A hand-driven cold laminator presses film onto prints between two rollers. This part is the soft working face of each roller.

- Core: steel tube, 114.3 mm outside and 1,686 mm long, with journals already welded in and their bearing seats ground true.
- Work: sheets 1,600 mm wide, centred on the core's mid-length, sometimes slightly askew.
- Feed: at least 380 mm a turn.
- Nearest fixed edge: 69 mm from the roller's axis.
- Nip: the upper roller rests on the lower with about 223 N/m. Under both weights the lower core bows 0.08 mm at the middle, yet the pressure should stay even.
- Drive: up to 12 N·m passes from the core to the work.
- Surroundings: 15 to 30 °C, adhesive residue, paper dust.
- Shop limit: the grinder takes only metal.
- Quantity: 2,400 a year, two per machine.

Adhesive residue decides the material: silicone, which lets go of it. At 130 mm across, the cover feeds 408 mm a turn, stays 4 mm clear of the fixed edge and leaves 7.85 mm of rubber to give over a board's edge.

The face is 1,670 mm long, 35 mm more than the sheet on each side, with 2 mm chamfers at its ends. It is crowned: 130 mm at the middle and 129.9 mm at the ends. Two such rollers add 0.1 mm at mid-nip, about what the lower core's bow takes away.

As we can't grind rubber, it is vulcanised to size on the primed core in a one-piece sleeve, centred by the ground seats. The sleeve leaves no seam along the face. The crown is an undercut of only 0.05 mm a side, and the rubber shrinks clear of it on cooling, so the roller draws out endwise.

CAD program (OpenSCAD, mm):

```openscad
// Roller cover.

$fn = 360;

roller_d = 130;
face_l = 1670;
roller_chamfer = 2;
crown = 0.1;  // on the diameter; takes up the lower core's bow, for an even nip under the upper roller's weight alone
core_d = 114.3;

// moulded to size in a seamless sleeve rather than oversize and ground, as the grinder takes only metal
end = face_l / 2;
edge = face_l / 2 - roller_chamfer;
end_r = (roller_d - crown) / 2;
crown_steps = 8;  // from the middle to each edge

module cover() {
    rotate_extrude()
        polygon(concat(
            [for (i = [-crown_steps : crown_steps])
                let (t = i / crown_steps)
                [roller_d / 2 - crown / 2 * t * t, edge * t]],
            [
                [end_r - roller_chamfer, end],
                [core_d / 2, end],
                [core_d / 2, -end],
                [end_r - roller_chamfer, -end]
            ]
        ));
}

cover();
```
